Closes the underside of a motor housing on a drone's arm, over a speed controller that needs air.
- Datum: the rotor's axis, x outward along the arm.
- The housing's rim is a 68 mm circle, cut flat at x = 33. Inboard it runs into a neck 30 mm wide through 12 mm radii; the open part ends at x = -39, behind which the neck is solid.
- Three M3 threads on a radius of 29, at 0°, 120° and 240°.
- Air blown down by the propeller enters from above through two openings of about 420 mm² in all, and must leave here. So must any water.
- It carries only its own weight, under constant vibration at 70 to 105 Hz.
- Taken off with a hex key for service; 320 a year.

Nothing loads this cover, so it can be a flat sheet: 1 mm 5052, cut by laser in one step. The outline follows the housing's rim, so no edge stands out, and ends 1.3 mm beyond the opening to lap the solid neck.

Five slots, each 30 x 3 mm at a pitch of 8 mm, lie across the middle, beneath the controller. Together they open 440 mm², slightly more than the 420 mm² above, so the lid is not the narrowest place on the air's way. As they are at the lowest face, water drains through them too. The outermost slots stay clear of the screws at radius 29.

The three screw holes are 3.4 mm, which gives the M3 screws some play. Both faces are alike in outline, as the shape is symmetrical about the arm, so the lid cannot be fitted wrong side up.

CAD program (FreeCAD, mm):

```python
"""Pod lid."""

import math
import FreeCAD as App
import Part
from FreeCAD import Vector

CLEAR_M3 = 3.4


def polar(r, degrees):
    return r * math.cos(math.radians(degrees)), r * math.sin(math.radians(degrees))


POD_D = 68
POD_H = 30
POD_WALL = 1.3
LID = 1
THROAT_X = -39
LAMP_SEAT = 33
LID_SCREWS = [polar(29, a) for a in (0, 120, 240)]


def slot(x, length, width):
    """Upright slot through the lid, centred on (x, 0)."""
    r = width / 2
    y = length / 2 - r
    wire = Part.Wire([
        Part.LineSegment(Vector(x + r, -y, 0), Vector(x + r, y, 0)).toShape(),
        Part.Arc(Vector(x + r, y, 0), Vector(x, y + r, 0), Vector(x - r, y, 0)).toShape(),
        Part.LineSegment(Vector(x - r, y, 0), Vector(x - r, -y, 0)).toShape(),
        Part.Arc(Vector(x - r, -y, 0), Vector(x, -y - r, 0), Vector(x + r, -y, 0)).toShape(),
    ])
    wire.translate(Vector(0, 0, -1))
    return Part.Face(wire).extrude(Vector(0, 0, LID + 2))


lid = Part.makeCylinder(POD_D / 2, LID)
lid = lid.cut(Part.makeBox(10, POD_D, LID + 2, Vector(LAMP_SEAT, -POD_D / 2, -1)))

neck_x = THROAT_X - POD_WALL
neck = Part.makeBox(-neck_x, POD_H, LID, Vector(neck_x, -POD_H / 2, 0))
lid = lid.fuse(neck).removeSplitter().Solids[0]

# upright edges where the neck meets the round pod
corners = [
    e for e in lid.Edges
    if e.BoundBox.ZLength > LID / 2 and THROAT_X < e.CenterOfMass.x < 0
]
lid = lid.makeFillet(12, corners)

holes = [
    Part.makeCylinder(CLEAR_M3 / 2, LID + 2, Vector(x, y, -1)) for x, y in LID_SCREWS
]
slots = [slot(8 * i, 30, 3) for i in range(-2, 3)]
lid = lid.cut(holes + slots)

result = lid
Part.show(result)
```
